Needed: 500 a year of the far half of a quill lock. A hand lever pulls two bushes toward each other in a cross bore, and they pinch the sliding quill of a tailstock between them.

Datum: the quill's axis, at the middle of the tailstock body.

- Body: 44 wide, with a 15 mm bore right across it, its axis 16 above the quill's.
- Quill: 25 mm, ground steel. It mustn't be marked.
- Lever stud: M6, coming through the near bush and ending 16 beyond the middle on this side.
- The near bush ends 4 short of the middle.
- Lever: up to 80 N at 63 mm.
- This bush must not turn with the stud, nor stand out from the body.

The lever gives 80 x 0.063 = 5 Nm, and an M6 thread turns that into about 5 / (0.2 x 0.006) = 4.2 kN. I turn the bush from free-cutting brass, which is softer than the quill and won't mark it.

It is 14.96 mm across, so it slides in its bore, and runs from 4 to 22 mm from the middle: flush outside, with 8 mm between the two bushes to close up. A scallop of the quill's own 12.5 mm radius is milled into the inner end. It spreads the force over an area, and because it lies on the quill it also stops the bush from turning.

The M6 thread passes 1.2 mm above the scallop, so it stays whole. The stud engages 12 mm, and 4.2 kN round that 6 mm cylinder is about 19 MPa.

The part in FreeCAD (millimetres):

```python
"""Threaded bush. Origin on the cross bore's axis, 16 above the quill's, in the middle of the body's width; z runs outward and y up."""

import FreeCAD as App
import Part
from FreeCAD import Vector

RUNNING = 0.04
TAIL_W = 44
QUILL_D = 25
LOCK_Z = 16
BUSH_D = 15
BUSH_GAP = 4

bore = 6
proud = 0

length = TAIL_W / 2 + proud - BUSH_GAP
bush = Part.makeCylinder((BUSH_D - RUNNING) / 2, length, Vector(0, 0, BUSH_GAP))
bush = bush.makeChamfer(0.7, [e for e in bush.Edges if isinstance(e.Curve, Part.Circle)])

hole = Part.makeCylinder(bore / 2, length + 2, Vector(0, 0, BUSH_GAP - 1))
quill = Part.makeCylinder(QUILL_D / 2, BUSH_D, Vector(-BUSH_D / 2, -LOCK_Z, 0), Vector(1, 0, 0))

result = bush.cut(hole).cut(quill)
Part.show(result)
```
